Sliding seal between a damper's piston and its cylinder.

- Datum: the piston's lower face.
- Cylinder: steel, bore 24.9, as drawn, full of oil.
- Piston: sintered steel, 23.4 across and 12 long. Its rim may be grooved, but at least 1 mm of metal must remain outside a ring of ports that reaches radius 10.2. The lowest 0.6 mm of the rim is cut away for oil.
- The pressure is up to 60 bar higher above the piston than below, and the band must not creep along the piston.
- It also takes the rod's side forces, so metal must not touch metal.
- Speeds of 0.42 m/s are common, with peaks well above.
- Oil up to 100 °C.
- One for each damper, 30,000 a year.

Low friction on an unhoned bore, in hot oil, points to PTFE. A length cut from thin tube is slipped over the piston and hot formed in a sizing die, so the piston stays in one piece.

The formed band is 24.84 outside, 0.06 mm under the bore, with a 0.72 mm wall over the piston. It is 10 wide and centred, so it ends 1 mm from each face and stays clear of the cut-away rim.

PTFE creeps, so friction alone won't hold it. Three ribs inside, 1.3 wide at 3 mm pitch, key into grooves 0.4 deep. The groove floors lie at radius 11.3, which leaves 1.1 mm of metal outside the ports. At 60 bar the end push is 6 MPa × 54.5 mm² = 330 N. Shared by the ribs' 287 mm², that is 1.1 MPa of shear.

The part in FreeCAD (millimetres):

```python
"""Piston band. As hot formed on the piston."""

import FreeCAD as App
import Part
from FreeCAD import Vector

BORE = 24.9
PISTON_D, PISTON_L = 23.4, 12
BAND_D, BAND_W = BORE - 0.06, 10
RIBS, RIB_D, RIB_W, RIB_PITCH = 3, 22.6, 1.3, 3  # they key the band to the piston

base = Vector(0, 0, (PISTON_L - BAND_W) / 2)
band = Part.makeCylinder(BAND_D / 2, BAND_W, base).cut(
    Part.makeCylinder(PISTON_D / 2, BAND_W, base)
)

ribs = []
for i in range(RIBS):
    z = PISTON_L / 2 + (i - (RIBS - 1) / 2) * RIB_PITCH
    base = Vector(0, 0, z - RIB_W / 2)
    rib = Part.makeCylinder(PISTON_D - RIB_D / 2, RIB_W, base).cut(
        Part.makeCylinder(RIB_D / 2, RIB_W, base)
    )
    ribs.append(rib)

result = band.multiFuse(ribs).removeSplitter()
Part.show(result)
```
